This part joins the end of an ultra-high vacuum tube to a DN40 CF port to ISO 3669: 69.9 mm across, 12.7 mm thick, six 6.8 mm holes on 58.7 mm. Measured from the mating face, the tube's square end (304L, 38.1 mm outside, 1.6 mm wall, 0.5 mm outer chamfer) lies 4.5 mm deep; a copper gasket, 48.2 mm across, reaches 1 mm deep in a 48.3 mm recess (+0.2/0), and the knife edge stands on 41.9 mm, 0.65 mm deep, with a 20 degree outer flank and a floor at 1.2 mm. The tube joint carries 17 N m and 140 N of inward thrust, bakes at 450 °C and must trap no gas, while helium from outside must reach both joint and gasket; we need 4,000 a year.

The edge must stay harder than copper after baking and the part must weld cleanly, so I use 304L, turned from sawn bar. Holes, leak grooves and sealing flank are then milled.

Gas must not be trapped, so the seam goes on the vacuum side. A 39 mm mouth leads to a lip 1 mm thick with a 36 mm bore. It bares 0.55 mm of the tube's end, and the torch melts the lip into it. Behind the lip, a 38.4 mm socket centres the tube with 0.3 mm of play and stays open to the air, so helium reaches the weld.

The recess is 48.35 mm wide. Its 0.75 mm root radius suits a ball cutter and still leaves 48.27 mm at the gasket's corner.

Two grooves, 3 mm wide, lead helium from the rim to the gasket. They have the standard's depth of 1.3 mm, which takes them 0.3 mm below the copper. Grooves 0.7 mm deep would leave some wall behind the copper, but end 0.3 mm short of its lower face; once squeezed out against that wall, the copper could keep helium from the knife edge.

The part in build123d (millimetres):

```python
"""Flange. Fixed flange; its mating face lies on z = 0 and looks up."""

from math import radians, tan
from build123d import *

TUBE_D = 38.1
FLANGE_D = 69.9
FLANGE_T = 12.7
BOLT_CIRCLE = 58.7
BOLT_COUNT = 6
BOLT_HOLE_D = 6.8
RECESS_D = 48.35  # 48.3 +0.2/0
RECESS_ROOT_R = 0.75  # clears the gasket's corner when the faces meet
KNIFE_D = 41.9
KNIFE_DEPTH = 0.65
OUTER_FLANK = 20  # degrees to the face; spiral-milled for want of a face groover
INNER_FLANK = 30  # degrees to the axis
FLOOR_DEPTH = 1.2
LEAK_R = 1.5
LEAK_DEPTH = 1.3  # passes below the gasket, which reaches 1 deep
LEAK_COUNT = 2
LEAK_ANGLE = 180 / BOLT_COUNT  # midway between two holes
LEAK_START = RECESS_D / 2 - 0.5  # through the recess wall, clear of the sealing flank
MOUTH_D = 39
LIP_D = 36  # bares the tube's inner edge, so that the seam faces the torch
LIP_T = 1  # drawn as turned, before it becomes the rippled bead
SHOULDER_DEPTH = 4.5  # face to the tube's end, 4.3 at least (ISO 3669)
SOCKET_D = TUBE_D + 0.3  # takes tube up to 0.2 oversize; open to the air as far as the weld
RIM_CHAMFER = 0.6
EDGE_BREAK = 0.2
ROOT_R = 0.5
RIM_GROOVE_AT = FLANGE_T / 2
RIM_GROOVE_DEPTH = 0.3
RIM_GROOVE_R = 0.5
RECESS_DEPTH = KNIFE_DEPTH + (RECESS_D - KNIFE_D) / 2 * tan(radians(OUTER_FLANK))
FLOOR_D = KNIFE_D - 2 * (FLOOR_DEPTH - KNIFE_DEPTH) * tan(radians(INNER_FLANK))
MOUTH_DEPTH = SHOULDER_DEPTH - LIP_T

recess_root = (RECESS_D / 2, -RECESS_DEPTH)
floor_root = (FLOOR_D / 2, -FLOOR_DEPTH)
lip_root = (MOUTH_D / 2, -MOUTH_DEPTH)
socket_root = (SOCKET_D / 2, -SHOULDER_DEPTH)
recess_edge = (RECESS_D / 2, 0)
mouth_edge = (MOUTH_D / 2, -FLOOR_DEPTH)
socket_edge = (SOCKET_D / 2, -FLANGE_T)
with BuildPart() as flange:
    # Turned body: rim, gasket recess, knife edge, weld lip and tube socket
    with BuildSketch(Plane.XZ) as section:
        Polygon(
            (FLANGE_D / 2, -FLANGE_T),
            (FLANGE_D / 2, 0),
            recess_edge,
            recess_root,
            (KNIFE_D / 2, -KNIFE_DEPTH),
            floor_root,
            mouth_edge,
            lip_root,
            (LIP_D / 2, -MOUTH_DEPTH),
            (LIP_D / 2, -SHOULDER_DEPTH),
            socket_root,
            socket_edge,
            align=None,
        )
        fillet(section.vertices().sort_by_distance(recess_root)[0], RECESS_ROOT_R)
        for root in (floor_root, lip_root, socket_root):
            fillet(section.vertices().sort_by_distance(root)[0], ROOT_R)
        for edge in (recess_edge, mouth_edge, socket_edge):
            chamfer(section.vertices().sort_by_distance(edge)[0], EDGE_BREAK)
        chamfer(section.vertices().group_by(Axis.X)[-1], RIM_CHAMFER)
    revolve(axis=Axis.Z)

    # Fine groove round the rim
    with BuildSketch(Plane.XZ):
        with Locations((FLANGE_D / 2 - RIM_GROOVE_DEPTH + RIM_GROOVE_R, -RIM_GROOVE_AT)):
            Circle(RIM_GROOVE_R)
    revolve(axis=Axis.Z, mode=Mode.SUBTRACT)

    # Bolt holes, chamfered on both sides
    for side in (Plane.XY, Plane.XY.reverse().offset(FLANGE_T)):
        with Locations(side), PolarLocations(BOLT_CIRCLE / 2, BOLT_COUNT):
            CounterSinkHole(BOLT_HOLE_D / 2, BOLT_HOLE_D / 2 + EDGE_BREAK, counter_sink_angle=90)

    # Dished leak-check grooves lead helium from the rim to the gasket
    for i in range(LEAK_COUNT):
        across = Plane.YZ.rotated((0, 0, LEAK_ANGLE + i * 360 / LEAK_COUNT))
        with BuildSketch(across.offset(LEAK_START)):
            with Locations((0, LEAK_R - LEAK_DEPTH)):
                Circle(LEAK_R)
        extrude(amount=FLANGE_D / 2, mode=Mode.SUBTRACT)

result = flange.part
```
